Above a quadcopter's power board, one support carries the small electronics in a dry room under the canopy, 1,000 times a year. From the aircraft's centre, x aft, it rests on four posts with M3 threads at (±62, ±16) mm, and on its top go a round satellite receiver, 44 mm across and 35 g, at x = -87; a flight controller of 45 g on a damping pad of 42 x 36 mm at x = -5; and a radio, 26 mm long and 40 mm wide, 30 g, at x = 44, all on the middle line. Leads come up from the board between x = -46 and -39, within 8 mm of the middle line, and landings reach 3 g.

All three units sit in a row on flat bases, so a flat plate does the whole job. It runs from x = -106 to 68 and is 44 mm wide, which backs the pad and the radio fully and leaves only 3 mm of the round receiver overhanging in front.

The receiver's centre hangs 25 mm beyond the front posts. At 3 g its 35 g weigh 1 N, which makes 26 N mm: under 4 MPa even on the 6.75 mm³ left beside the window for the leads. Strength is no issue at 1.5 mm. Stiffness is still open: with the posts taken as hinges, the full-width plate gives 28 N/mm under the receiver and 22 N/mm under the controller. The three units swing together on it, first at about 90 Hz; the window and the plate's own 28 g lower that to about 75 Hz, and the posts' real grip raises it again, perhaps into the rotors' range. The two-bladed rotors shake the frame at 97 Hz in hover (2,900 rpm) and at up to 153 Hz at full speed (4,600 rpm). Before the plates are ordered, a sample on the aircraft's posts, with all three units on it, must be run through that range; if any of them resonates, the plate must be of 3 mm sheet, with post screws 2 mm longer. Even on hinges that starts at about 190 Hz, while 2 mm sheet would reach only about 110 Hz.

A window of 22 x 26 mm with 5 mm corners, centred at x = -44, lets the leads up between receiver and controller. Four 3.4 mm holes meet the posts. Aluminium sheet, laser-cut, needs no tool; tumbling takes the edges off, which matters where leads rub.

The part in FreeCAD (millimetres):

```python
"""Avionics shelf."""

import FreeCAD as App
import Part
from FreeCAD import Vector

M3_FREE = 3.4
SHELF_T = 1.5
POSTS = [(x, y) for x in (-62, 62) for y in (-16, 16)]
GNSS_X = -87


def oblong(x0, x1, y0, y1, radius):
    """A plate of the shelf's thickness, its upright edges rounded."""
    plate = Part.makeBox(x1 - x0, y1 - y0, SHELF_T, Vector(x0, y0, 0))
    upright = [e for e in plate.Edges if e.BoundBox.ZLength > SHELF_T / 2]
    return plate.makeFillet(radius, upright)


shelf = oblong(GNSS_X - 19, 68, -22, 22, 6)
holes = [Part.makeCylinder(M3_FREE / 2, SHELF_T, Vector(x, y, 0)) for x, y in POSTS]
window = oblong(-44 - 11, -44 + 11, -13, 13, 5)
shelf = shelf.cut(holes + [window])

result = shelf
Part.show(result)
```
